Two payload doors on a small aircraft meet along its spine. A quarter-turn handle on one door works this hook, which must pull in the other door's post and then stop either door from rising. Ten a year.

Datum is the handle's axis, with x toward the post when shut. The handle's stem is 12 mm in diameter with two flats 8 apart, parallel to x when shut. The flats are 2.7 mm long, between a shoulder and a 15 mm washer that is screwed up against the hook. Round the stem, a 12 x 3 mm O-ring is squeezed to 2.4 mm between the door and the hook's upper face. It keeps rain out, and its friction holds the hook where it is set.

The post stands at x 24, y 0. Its neck is 8 mm in diameter and 3.6 high, between heads 15 across. It may stand up to 2 mm too far out before closing. To open, the hook turns 90 degrees from x toward y, and comes to rest against an 8 mm stop post at x -16, y 20.

Suction on the doors puts up to 20 N on the neck, upward or outward. Gloved hands, rain.

The whole job lies in one plane, so the hook is a flat piece, laser-cut from 3 mm aluminium 6061-T6 and tumbled. At 3 mm it leaves 0.3 mm above and below in the post's groove. It is also thicker than the 2.7 mm flats, so the washer clamps it against the shoulder.

The arm is 8 mm wide, from y 4 to 12. Its inner edge stops against the neck when shut, its outer edge against the stop post when open.

A 5 mm finger curves round the handle's axis at 28.05 mm inner radius, 0.05 mm outside the neck. At its leading end the inner face starts 2 mm further out and runs in over 8 mm, which draws in a post that stands proud.

Lifting with 20 N bends the arm where it leaves the 25 mm hub. With the load on the finger, 18 mm away, 20 x 18 / 12 mm³ is 30 MPa, far below yield. The hole follows the stem's two flats with 0.2 mm of play.

The part in FreeCAD (millimetres):

```python
"""Latch hook. Its ramped finger draws the right door's post in and closes round it"""

import math
import FreeCAD as App
import Part
from FreeCAD import Vector

BOND = 0.2  # play of the stem's hole, on its diameter and across its flats
LATCH_STEM = 12
LATCH_FLATS = 8
HOOK_T = 3
HOOK_REACH = 24
HOOK_ARM = 8
HOOK_RAMP = (2, 8)
POST_D = 8
HOOK_PLAY = (0.05, 0.3)

finger, tip = HOOK_REACH + POST_D / 2 + HOOK_PLAY[0], POST_D / 2 + HOOK_ARM
outer, hub = finger + 5, tip + 0.5


def on_arc(radius, y, out=0):
    return Vector(math.sqrt(radius ** 2 - y * y) + out, y, 0)


def prism(edges):
    wire = Part.Wire([e.toShape() for e in edges])
    return Part.Face(wire).extrude(Vector(0, 0, HOOK_T))


seat_r, flat = (LATCH_STEM + BOND) / 2, (LATCH_FLATS + BOND) / 2
s1, s2 = on_arc(seat_r, -flat), on_arc(seat_r, flat)
s3, s4 = Vector(-s2.x, flat, 0), Vector(-s1.x, -flat, 0)
seat = prism([
    Part.Arc(s1, Vector(seat_r, 0, 0), s2),
    Part.LineSegment(s2, s3),
    Part.Arc(s3, Vector(-seat_r, 0, 0), s4),
    Part.LineSegment(s4, s1),
])

arm_top, finger_top = on_arc(hub, tip), on_arc(outer, tip)
finger_end = on_arc(outer, -tip)
ramp_start = on_arc(finger, -tip, HOOK_RAMP[0])
ramp_end = on_arc(finger, HOOK_RAMP[1] - tip)
arm_inner, arm_root = on_arc(finger, POST_D / 2), on_arc(hub, POST_D / 2)
hook = prism([
    Part.LineSegment(arm_top, finger_top),
    Part.Arc(finger_top, Vector(outer, 0, 0), finger_end),
    Part.LineSegment(finger_end, ramp_start),
    Part.LineSegment(ramp_start, ramp_end),
    Part.Arc(ramp_end, Vector(finger, 0, 0), arm_inner),
    Part.LineSegment(arm_inner, arm_root),
    Part.Arc(arm_root, Vector(-hub, 0, 0), arm_top),
])

result = hook.cut(seat)
Part.show(result)
```
